Design the top plate of a drone's centre frame. It closes a sandwich over six arm clamps, and electronics must still go in and out through it. Measure from the centre, x right, y to the nose.
- Clamps every 60° from +x: M4 screws at radii 166, 183 and 200, 17.5 mm each side. Each brings 2 kN in plane at full thrust.
- M4 strut bolts: x ±122.75, ±149.75; y ±53.5, ±80.5.
- M3 spacers: radius 84 at 30°, 150°, 210°, 330°.
- M3 screws of the tail's socket panel: (±30, −173).
- A wired board, 141 mm across, enters at the centre.
- Fuses and switches fill x ±47, y −85 to −145, and are changed from above.
- Four canopy lugs, 20 mm wide, lift past it. They lie at the spacers' angles, 15 mm toward the y axis, from radius 172 outward.
- The canopy's skirt stands 190 mm out between arms.

Outdoor use; 200 a year.

Access decides this plate. A 146 mm round hatch passes the 141 mm board, and still leaves 9 mm of metal inside the spacers' holes. At the tail a 102 x 66 mm window clears the fuses and switches by 4 mm at the sides and 3 mm at the ends. A 9 mm strip remains between the two openings.

The canopy's lugs pass through four notches, 23 mm wide and open at the edge, so the canopy lifts straight off.

Around these openings the metal stays where the arms need it. Lobes reach 211 mm over the clamps, and the flats stop at 184 mm, inside the skirt. At the tail, 36 mm outside the window and the 9 mm strip remain; the clamps' 2 kN ring force averages 22 MPa there in 2 mm sheet. Four 60 x 30 mm slots lighten the arms that the window leaves free.

The sheet is 7075, laser-cut: the many openings then cost only cutting time. Inside corners are rounded, 12 mm at the service window.

The model, in FreeCAD:

```python
"""Upper plate."""

import math
import FreeCAD as App
import Part
from FreeCAD import Vector

ARM_Z = 510
ARM_ANGLES = [60 * k for k in range(6)]
CLEAR = {2.5: 2.9, 3: 3.4, 4: 4.5}
PLATE_T, PLATE_GAP = 2, 46
PLATE_OUT = PLATE_GAP / 2 + PLATE_T
PLATE_FLAT, PLATE_TIP, PLATE_LOBE, PLATE_FOOT, PLATE_CORNER = 184, 211, 31, 57, 6
CLAMP_R = 160
CLAMP_SCREW_XS = (6, 23, 40)
CLAMP_SCREW_Y = 17.5
WINDOW_R, WINDOW_L, WINDOW_W = 116, 60, 30
SERVICE_SIZE, SERVICE_Y, SERVICE_ARMS = (102, 66), -115, (4, 5)  # fuses and inlet modules are fitted, wired and changed through this window, which replaces two arms' windows
HATCH_D = 146
HATCH_POST_R = 84
CANOPY_LUG_SIZE = (20, 12)
CANOPY_LUG_R = 177
CANOPY_LUG_BACK = 5
CANOPY_LUG_ASIDE = 15
TRACK = 640
STRUT_Y = 67
SPLAY = 21.5
CAP_D = 32
BAY_TOP = ARM_Z - PLATE_OUT
LEG_REACH = (BAY_TOP - CAP_D / 2) / math.cos(math.radians(SPLAY))
SOCKET_X = TRACK / 2 - LEG_REACH * math.sin(math.radians(SPLAY))
SOCKET_PITCH = 27
SOCKET_SHIFT = 1
BOARD_HOLE_ANGLES = (30, 150, 210, 330)
PANEL_SCREW_X = 30
PANEL_SCREW_Y = 11


def turned(point, angle):
    c, s = math.cos(math.radians(angle)), math.sin(math.radians(angle))
    return (point[0] * c - point[1] * s, point[0] * s + point[1] * c)


def rounded(*corners):
    """A flat face through corners (x, y, radius)."""
    points = [Vector(x, y, 0) for x, y, radius in corners]
    arcs = []
    for i, p in enumerate(points):
        radius = corners[i][2]
        back = (points[i - 1] - p).normalize()
        ahead = (points[(i + 1) % len(points)] - p).normalize()
        half = back.getAngle(ahead) / 2
        reach = radius / math.tan(half)
        middle = p + (back + ahead).normalize() * (radius / math.sin(half) - radius)
        arcs.append((p + back * reach, middle, p + ahead * reach))
    edges = []
    for i, arc in enumerate(arcs):
        edges.append(Part.Arc(*arc).toShape())
        edges.append(Part.LineSegment(arc[2], arcs[(i + 1) % len(arcs)][0]).toShape())
    return Part.Face(Part.Wire(edges))


def rounded_rectangle(x, y, length, width, radius):
    """A flat face with its low corner at (x, y)."""
    return rounded((x, y, radius), (x + length, y, radius), (x + length, y + width, radius), (x, y + width, radius))


def slot(x, length, width):
    """A flat face along X, centred on (x, 0)."""
    r = width / 2
    x1, x2 = x - length / 2 + r, x + length / 2 - r
    return Part.Face(Part.Wire([
        Part.LineSegment(Vector(x1, -r, 0), Vector(x2, -r, 0)).toShape(),
        Part.Arc(Vector(x2, -r, 0), Vector(x2 + r, 0, 0), Vector(x2, r, 0)).toShape(),
        Part.LineSegment(Vector(x2, r, 0), Vector(x1, r, 0)).toShape(),
        Part.Arc(Vector(x1, r, 0), Vector(x1 - r, 0, 0), Vector(x1, -r, 0)).toShape(),
    ]))


def through(face, angle=0):
    """A cutter through the plate, turned about its centre."""
    cutter = face.translated(Vector(0, 0, -1)).extrude(Vector(0, 0, PLATE_T + 2))
    return cutter.rotated(Vector(0, 0, 0), Vector(0, 0, 1), angle)


def hole(point, diameter):
    return Part.makeCylinder(diameter / 2, PLATE_T + 2, Vector(point[0], point[1], -1))


CLAMP_SCREWS = [(x, y) for x in CLAMP_SCREW_XS for y in (CLAMP_SCREW_Y, -CLAMP_SCREW_Y)]
ROOT_SCREWS = [turned((CLAMP_R + x, y), a) for a in ARM_ANGLES for x, y in CLAMP_SCREWS]
QUARTERS = [(sx, sy) for sx in (1, -1) for sy in (1, -1)]
WEBS = [turned((SOCKET_X + SOCKET_SHIFT, y), angle) for angle in (0, 180) for y in (STRUT_Y, -STRUT_Y)]
WEB_BOLTS = [(x + sx * SOCKET_PITCH / 2, y + sy * SOCKET_PITCH / 2) for x, y in WEBS for sx, sy in QUARTERS]
HATCH_POSTS = [turned((HATCH_POST_R, 0), a) for a in BOARD_HOLE_ANGLES]
CANOPY_LUGS = list(zip(BOARD_HOLE_ANGLES, (1, -1, 1, -1)))
PANEL_SCREWS = [(x, PANEL_SCREW_Y - PLATE_FLAT) for x in (PANEL_SCREW_X, -PANEL_SCREW_X)]


def plate_outline():
    corners = []
    for angle in ARM_ANGLES:
        foot = turned((PLATE_FLAT, -PLATE_FOOT), 30)
        lobe = [(foot[0], -foot[1]), (PLATE_TIP, -PLATE_LOBE), (PLATE_TIP, PLATE_LOBE), foot]
        corners += [(*turned(p, angle), PLATE_CORNER) for p in lobe]
    return rounded(*corners)


plate = plate_outline().extrude(Vector(0, 0, PLATE_T))

window = slot(WINDOW_R, WINDOW_L, WINDOW_W)
cutters = [through(window, angle) for k, angle in enumerate(ARM_ANGLES) if k not in SERVICE_ARMS]
cutters.append(through(rounded_rectangle(-SERVICE_SIZE[0] / 2, SERVICE_Y - SERVICE_SIZE[1] / 2, *SERVICE_SIZE, 2 * PLATE_CORNER)))
cutters.append(hole((0, 0), HATCH_D))
for angle, side in CANOPY_LUGS:  # the canopy's lugs pass here
    length, width = CANOPY_LUG_SIZE[0], CANOPY_LUG_SIZE[0] + 3
    lug = rounded_rectangle(CANOPY_LUG_R - CANOPY_LUG_BACK - 1.5, side * CANOPY_LUG_ASIDE - width / 2, length, width, 2)
    cutters.append(through(lug, angle))
cutters += [hole(p, CLEAR[4]) for p in ROOT_SCREWS + WEB_BOLTS]
cutters += [hole(p, CLEAR[3]) for p in HATCH_POSTS + PANEL_SCREWS]

result = plate.cut(cutters)
Part.show(result)
```
